- Job: turns a vise's lead screw by hand, and slides to either side for more leverage.
- Datum: centre of the screw's head, which is 38 mm across with a 13.5 mm cross hole.
- A rubber ring, 20 mm outside, 12.4 mm bore and 7 mm long, must grip the part at each end and soften its fall against the head.
- It must not come out of the head.
- Effort: 60 N m from one hand at the far end, with no more than 400 N.
- Overload: it must stay straight to 60 N m and give way visibly by about 110 N m, without snapping, to spare the iron castings.
- Bare hands, damp workshop.
- 4,000 needed each year.

This part is also the vise's overload guard, so its strength has an upper limit as well as a lower one. A 13 mm rod has a section modulus of 216 mm³. In annealed C10C, taken at 260 MPa yield, it starts to bend at the head's edge at about 63 N m on the screw and folds at about 107 N m. Soft steel bends a long way before it breaks. Harder wire would defeat the purpose.

The balls' centres are 201 mm apart. Slid fully to one side, the far ball is 168 mm from the screw's axis, so 60 N m takes about 360 N.

The 18.5 mm balls can't pass the 13.5 mm hole. One is cold headed on the wire; the other is upset after the rod is through the head and both rings are on. Bright zinc plating survives that upsetting, where chrome would flake. The rubber rings stretch over the rod and hold by their grip.

The model, in FreeCAD:

```python
"""Handle."""

import FreeCAD as App
import Part
from FreeCAD import Vector

ROD_D, BALL_D, BALL_FLAT, HANDLE_L = 13, 18.5, 8.5, 201  # HANDLE_L: between the balls' centres

balls = [
    Part.makeSphere(BALL_D / 2, Vector(0, 0, z))
    for z in (-HANDLE_L / 2, HANDLE_L / 2)
]
rod = Part.makeCylinder(ROD_D / 2, HANDLE_L, Vector(0, 0, -HANDLE_L / 2))
envelope = Part.makeBox(
    2 * BALL_D,
    2 * BALL_D,
    HANDLE_L + 2 * BALL_FLAT,
    Vector(-BALL_D, -BALL_D, -HANDLE_L / 2 - BALL_FLAT),
)
handle = rod.multiFuse(balls).common(envelope).removeSplitter()

result = handle
Part.show(result)
```
